A red signal lamp sits behind a plastic front wall, and its light has to reach the window. Design the piece that guides it and closes the hole. Datum: the wall's inner face at the window's centre. The window is 6.4 mm wide and 4.4 high with 0.6 mm corners, opens by 0.5° a side towards the outside, and is 6.5 mm deep. Behind the wall is a shaft 14.6 mm wide and 4.9 deep, open at the top; your piece goes in that way, before the lamp board. Two retaining feet come down from above once your piece is in. Their faces are 1.1 mm behind the datum; they lie 2 to 3.2 mm either side of the centre and end 2.95 mm above it. The lamp's top is 1.5 mm behind the datum. Nothing loads the piece beyond a light push from the front. The lamp board may reach 110 °C, and the piece must not feed a flame. 100,000 a year.

Clear, flame-retardant and sound at 110 °C points to polycarbonate, PC V0, tinted dark red and injection moulded in a plain two-part tool.

A block 6.2 × 4.2 mm enters the window with 0.1 mm all round and tapers by 1° a side, which helps both the mould and the fitting. It is 2.4 mm long, enough to locate the piece, and its front stays well inside the window.

Behind it is a flange 9 mm wide, 10.5 high and 1 thick. It cannot pass through the window, so a push from inside does not lose it. It reaches 5.25 mm above the centre, so the two feet overlap it by 2.3 mm and stop it from being pushed in. Its 1 mm thickness leaves 0.1 mm of play under the feet and 0.5 mm to the lamp.

The model, in OpenSCAD:

```openscad
// Lens. A light guide that enters the window, with a flange behind it.
// z = 0 is the wall's inner face; z points out through the window and y points up.

$fn = 96;

WINDOW = [6.4, 4.4];
WINDOW_R = 0.6;
LENS_T = 2.4;
LENS_FLANGE = [9, 10.5, 1];

TAPER = 1;    // degrees per side
eps = 0.01;

// Rounded block on z = 0 that narrows outwards; its foot sinks eps into the flange.
module tapered_block(size, r, h, taper) {
    hull()
        for (x = [-1, 1], y = [-1, 1])
            translate([x * (size[0] / 2 - r), y * (size[1] / 2 - r), -eps])
                cylinder(h = h + eps,
                         r1 = r + eps * tan(taper),
                         r2 = r - h * tan(taper));
}

union() {
    translate([-LENS_FLANGE[0] / 2, -LENS_FLANGE[1] / 2, -LENS_FLANGE[2]])
        cube(LENS_FLANGE);
    tapered_block([WINDOW[0] - 0.2, WINDOW[1] - 0.2], WINDOW_R, LENS_T, TAPER);
}
```
